On a milling spindle that turns at up to 8000 rpm, this part keeps the belt pulley at its distance from the upper bearings and passes on the clamping force of the shaft nut above. The pulley's lower face lies 34 mm above the bearings' top face, the shaft is 59.99 mm in diameter there, the bearing's inner ring is 71.4 mm outside, and the pulley's 60 mm bore has a 1 mm chamfer. From 10 to 24 mm above the bearings a fixed cap with a 70.6 mm bore surrounds the part, and grease must stay in and belt dust out at this place for the life of the bearings; the pulley's torque goes through a key, and 120 parts are needed a year.

Two jobs meet here: a spacer under clamping force and the turning half of a seal. A plain ring does both, 34 mm long, 70 mm outside and 60.1 mm inside, turned from hollow 42CrMo4 bar.

Its end faces are ground parallel. The nut presses the whole stack together, and a wedge-shaped spacer would bend the shaft and make the pulley run out.

The outside leaves 0.3 mm all round in the cap's bore. At 8000 rpm the surface runs at π × 0.07 × 133 = 29 m/s, so a narrow gap is better than a rubbing lip, which would heat up and wear. At 70 mm the ring also stays within the bearing's inner ring and can't touch anything that stands still.

The bore has about 0.1 mm of play and slides over the shaft by hand. The edges have 0.5 mm chamfers, so that no burr gets between the clamped faces.

The model, in OpenSCAD:

```openscad
// Pulley sleeve.

$fn = 192;

// B7012 bearing
B7012_bore = 60;
B7012_width = 18;

REAR_SET = 385;
SLEEVE_AT = REAR_SET + 2 * B7012_width;
PULLEY_AT = 455;
outside = 70;
inside = B7012_bore + 0.1;
height = PULLEY_AT - SLEEVE_AT;
edge = 0.5;

// A ring about z with all four rims chamfered.
module sleeve(inside, outside, height, edge) {
    ri = inside / 2;
    ro = outside / 2;
    rotate_extrude()
        polygon([
            [ri + edge, 0],
            [ro - edge, 0],
            [ro, edge],
            [ro, height - edge],
            [ro - edge, height],
            [ri + edge, height],
            [ri, height - edge],
            [ri, edge]
        ]);
}

sleeve(inside, outside, height, edge);
```
